Along the top of an ROV's nose the upright side wall and the flat roof are joined by a sloping strip. Design the starboard one. Measure x forward from the vehicle's lift point, height from the skid's soles.

- Wall and slope meet at height 2122; the slope rises inward at 25° to the level and reaches the roof at 2170.
- The neighbouring strip has a 26 mm outside radius at this corner.
- Side panel below: its top edge is at 2096. Roof edge: 107 mm in from the wall.
- Aft seam at x = 1500, where the hull's side turns by 20°; front seam at x = 2300, square across.
- A metal flange lies 6 mm under the slope, with M8 threads 62 mm from the corner line at x = 1570, 1900 and 2230.
- Slings and tethers rub here, so no proud heads or sharp edges.
- Two a year, in seawater.

A strip with one straight bend fits this edge, so it is laser-cut from 6 mm ASA and bent hot over a form. The thickness fills the space over the flange, and the 26 mm outside radius carries on the neighbour's line and gives ropes nothing to catch at the bend. Left square, the cut edges would miss the need for no sharp edges, so the outer edge of both legs and both ends is rounded to 2 mm while the sheet is still flat.

The two legs are very unequal. Down the wall it goes only 22 mm from the corner line, just past the round, and ends 4 mm above the side panel. Up the slope it runs 111.6 mm, which stops it 2 mm, along the slope, short of the roof's level.

All three screws go through the slope, where the flange is; the short leg needs none. Their seats are countersunk.

Aft, the end stands 2 mm off the seam and is cut at 10°, half the hull's turn, so that two strips meet with an even gap. The front end is square, also 2 mm back. That makes the strip 796 mm long.

The part in CadQuery (millimetres):

```python
"""Nose strake starboard. X forward from the lift point, Y up from the skid's soles, Z outward from the side wall's outer face."""

import math
import cadquery as cq


def sin(angle):
    return math.sin(math.radians(angle))


def cos(angle):
    return math.cos(math.radians(angle))


def tan(angle):
    return math.tan(math.radians(angle))


TOP = 2170
X_BOW = 1500
X_CAP = 2300
FLARE = 20
FACET = 25
SKIN, GAP = 6, 2
STRAKE_R, STRAKE_DROP, STRAKE_SEAM = 26, 48, 72
STRAKE_EDGE_R = 2  # on the cut edges, for slings and tethers
CLEAR = {3: 3.4, 4: 4.5, 5: 5.5, 6: 6.6, 8: 9, 10: 11, 12: 13.5, 16: 17.5, 20: 22}

corner = TOP - STRAKE_DROP
run = STRAKE_R / tan((90 + FACET) / 2)
reach = STRAKE_DROP / sin(FACET) - GAP

# A wall that turns into the facet along the top edge
profile = (
    cq.Workplane("YZ", origin=(X_BOW - 100, 0, 0))
    .moveTo(TOP - STRAKE_SEAM + GAP, 0)
    .lineTo(corner - run, 0)
    .tangentArcPoint((corner + run * sin(FACET), -run * cos(FACET)), relative=False)
    .lineTo(corner + reach * sin(FACET), -reach * cos(FACET))
    .close()
    .extrude(X_CAP - X_BOW + 200)
)

# The end planes, seen from above
aft, fore = X_BOW + GAP, X_CAP - GAP
room = (
    cq.Workplane("XZ")
    .polyline([
        (aft - 50 * tan(FLARE / 2), 50),
        (fore, 50),
        (fore, -200),
        (aft + 200 * tan(FLARE / 2), -200),
    ])
    .close()
    .extrude(-3000)
)

# Sheet with square-cut edges behind the outer faces
skins = profile.intersect(room).faces().filter(lambda f: f.normalAt().z > 0.1).vals()
parts = [f.thicken(-SKIN) for f in skins]
strake = cq.Workplane(obj=parts[0].fuse(*parts[1:], tol=1e-3).clean())

outside = strake.faces().filter(lambda f: f.normalAt().z > 0.1)  # both legs and the bend
outline = [
    e for e in outside.edges().vals()
    if sum(e.isSame(k) for f in outside.vals() for k in f.Edges()) == 1
]  # their outline, not the lines that they share
strake = strake.newObject(outline).fillet(STRAKE_EDGE_R)

# Seats for ISO 10642 screws
facet = cq.Plane(origin=(0, corner, 0), xDir=(1, 0, 0), normal=(0, cos(FACET), sin(FACET)))
result = (
    strake.copyWorkplane(cq.Workplane(facet))
    .pushPoints([(x, 62) for x in (1570, 1900, 2230)])
    .cskHole(CLEAR[8], 2 * 1.12 * 8, 90)
)
```
